Design the pinion that turns a driverless truck's drive wheel for steering.

It meshes with a spur gear of 90 teeth, module 3, 20°, 25 mm wide, in quenched and tempered 42CrMo4. The gear's teeth are already cut 0.15 mm thin; the pair should have 0.30 mm of backlash at a centre distance of 162 mm.

It sits on a gear motor's shaft, 19 mm in diameter and 27.5 mm long from shoulder to end, with a 6 × 6 × 25 key to DIN 6885 that stands 2.5 mm proud. A washer and an M6 screw clamp it from the end. The gear's faces lie 2 and 27 mm from the shoulder.

The motor gives 54 N·m steadily and 95 N·m at peak, reversing all day. It runs greased and under covers. We need 300 a year.

Centre distance fixes the teeth: 2 × 162 / 3 − 90 = 18. That gives 5:1, and 18 teeth at 20° need no profile shift against undercut.

The pinion's teeth work five times as often as the gear's, so it is the harder one: 16MnCr5, turned, broached, hobbed, case-hardened and ground in the bore. At 95 N·m the tooth force is 95 / 0.027 = 3.5 kN, and the tooth root sees about 150 MPa.

A width of 28 mm covers the gear's face with 2 and 1 mm to spare. It also stands 0.5 mm past the shaft's end, so the washer clamps the pinion and not the shaft.

The keyway goes right through, as a broach needs, and is 2.8 mm deep. Nearly 11 mm of steel remain between it and the tooth roots. The key's flank carries about 120 MPa at steady torque and 210 at peak. The teeth are cut 0.15 mm thin for the other half of the backlash.

The part in CadQuery (millimetres):

```python
"""Steering pinion."""

import math
import cadquery as cq

MODULE = 3
PINION_TEETH = 18
BACKLASH = 0.15
PINION_W = 28
PINION_BORE = 19
KEY_W = 6
KEY_PROUD = 2.8


def teeth(count):
    """An involute spur gear of 20 degrees, a tooth on +x."""
    pitch = MODULE * count / 2
    base, root, tip = pitch * math.cos(math.radians(20)), pitch - 1.25 * MODULE, pitch + MODULE
    involute = lambda r: math.tan(math.acos(min(base / r, 1))) - math.acos(min(base / r, 1))
    half = lambda r: (math.pi * MODULE / 2 - BACKLASH) / 2 / pitch + involute(pitch) - involute(r)
    polar = lambda r, a: (r * math.cos(a), r * math.sin(a))
    foot = max(base, root + 0.3 * MODULE)
    middle = (foot + tip) / 2
    toe = half(foot) + 0.32 * MODULE / root
    blend_r, blend_a = root + (foot - root) / 4, half(foot) + 0.115 * MODULE / root
    step = 2 * math.pi / count
    profile = cq.Workplane("XY").moveTo(*polar(root, -toe))
    for k in range(count):
        a = k * step
        profile = (
            profile
            .threePointArc(polar(blend_r, a - blend_a), polar(foot, a - half(foot)))
            .threePointArc(polar(middle, a - half(middle)), polar(tip, a - half(tip)))
            .threePointArc(polar(tip, a), polar(tip, a + half(tip)))
            .threePointArc(polar(middle, a + half(middle)), polar(foot, a + half(foot)))
            .threePointArc(polar(blend_r, a + blend_a), polar(root, a + toe))
            .threePointArc(polar(root, a + step / 2), polar(root, a + step - toe))
        )
    return profile.close()


bore = PINION_BORE / 2
bore_cut = (
    cq.Workplane("XZ")
    .polyline([(0, 0), (bore + 0.5, 0), (bore, 0.5), (bore, PINION_W - 0.5), (bore + 0.5, PINION_W), (0, PINION_W)])
    .close()
    .revolve(360, (0, 0), (0, 1))
)
keyway = cq.Workplane("XY").box(bore + KEY_PROUD, KEY_W, PINION_W, centered=(False, True, False))

result = teeth(PINION_TEETH).extrude(PINION_W).cut(bore_cut).cut(keyway)
```
